A thin steel band covers the slot of an air slide. The moving table lifts it in the middle, and a wiper at each end of the table must clean the band and lay it flat again.

- Heights are from the slide's base. The band is 8.4 mm wide, with its top at 31.35 mm, in a groove 8.8 mm wide whose edges are at 31.5 mm.
- The wiper sits in a T-shaped pocket, 2 mm deep along the stroke, whose walls close in by 3° towards the outside. At its inner side it is 8.64 mm wide at the bottom, and 11.24 mm wide from 33.93 to 36.47 mm height; at its outer end 8.43 mm, and 11.03 mm from 34.03 to 36.37 mm. A flat steel plate closes its inner side above 33.9 mm.
- It slides at up to 1 m/s in workshop dust, with traces of oil, at 5 to 60 °C.
- It is held by the pocket alone. The pocket is in a plastic cover, whose M3 screws pass through 3.4 mm holes, so the cover can sit 0.2 mm high, low or to either side. Its underside is drawn 1 mm above the groove's edges.
- 6,000 a year.

The band lies 0.15 mm below the groove's edges, so the wiper has to reach into the groove. Its lip is 8.4 mm wide, which leaves 0.2 mm each side, and it is 0.4 mm too long, down to 30.95 mm height, to press on the band. An overlap of 0.1 mm would be too little: moulded rubber of this size varies by about 0.15 mm and the cover's height by 0.2 mm, so the lip could end 0.25 mm above the band. With 0.4 mm, at least 0.05 mm of overlap is left. But it can also be 0.75 mm, about half of the 1.55 mm of lip below the cover, which would drag and wear hard. Sideways, the cover's 0.2 mm and half the rubber's 0.15 mm can put the lip 0.075 mm over the groove's edge, which would hold that corner off the band and cut it. So each cover is pressed down on 1 mm shims laid beside the groove, with the lip in the groove's middle, while its screws are tightened. That leaves 0.25 to 0.55 mm of overlap, and 0.125 mm free at each side. The model below shows the lip's free shape, before the band bends it.

NBR stands the oil and takes up wear by its own spring. The lip is 0.6 mm thick on the table's side and bevelled away on the outer side, so dirt meets a thin edge and is pushed off. Above, the rubber is the full 2 mm thick.

An 11 mm wide head, from 34 to 36.4 mm height, hangs in the pocket's shoulders and keeps the wiper from being dragged down. The back is flat against the steel plate, and the mould parts there, so any flash lies on the lip's inner edge, away from the edge that meets the dirt.

The part in build123d (millimetres):

```python
"""Scraper, in its free shape. Its bevelled lip reaches 0.4 below the top of the dust band, which it wipes and lays back into the groove"""

from build123d import *

BODY_H = 31.5
BAND_Z = 31.2
BAND_W = 8.4
BAND_T = 0.15
TABLE_LOW = BODY_H + 1
SCRAPER_W, SCRAPER_T, SCRAPER_Z = 11, 2, (34, 36.4)


def outline(points, plane=Plane.XY, radius=0):
    """A closed sketch through (u, v) or (u, v, corner radius)."""
    with BuildSketch() as sketch:
        with BuildLine():
            Polyline([p[:2] for p in points], close=True)
        make_face()
        for u, v, r in [(*p, radius)[:3] for p in points]:
            if r:
                fillet(sketch.vertices().sort_by_distance((u, v, 0))[0], r)
    face = sketch.face()
    return plane * (face if face.normal_at().Z > 0 else -face)


def both_sides(half):
    """The points of a half outline, followed by their mirror images."""
    return half + [(-p[0], *p[1:]) for p in reversed(half) if p[0]]


lip = BAND_Z + BAND_T - 0.4  # the rubber's 0.15 and the cover's 0.2 can take 0.35 of this overlap
with BuildPart() as scraper:
    extrude(outline(both_sides([(BAND_W / 2, lip), (BAND_W / 2, SCRAPER_Z[0]), (SCRAPER_W / 2, SCRAPER_Z[0], 0.5), (SCRAPER_W / 2, SCRAPER_Z[1], 0.5)]), Plane.YZ), SCRAPER_T)
    extrude(outline([(0.6, lip), (SCRAPER_T, lip), (SCRAPER_T, TABLE_LOW + 0.5)], Plane.XZ), SCRAPER_W, both=True, mode=Mode.SUBTRACT)

result = scraper.part
```
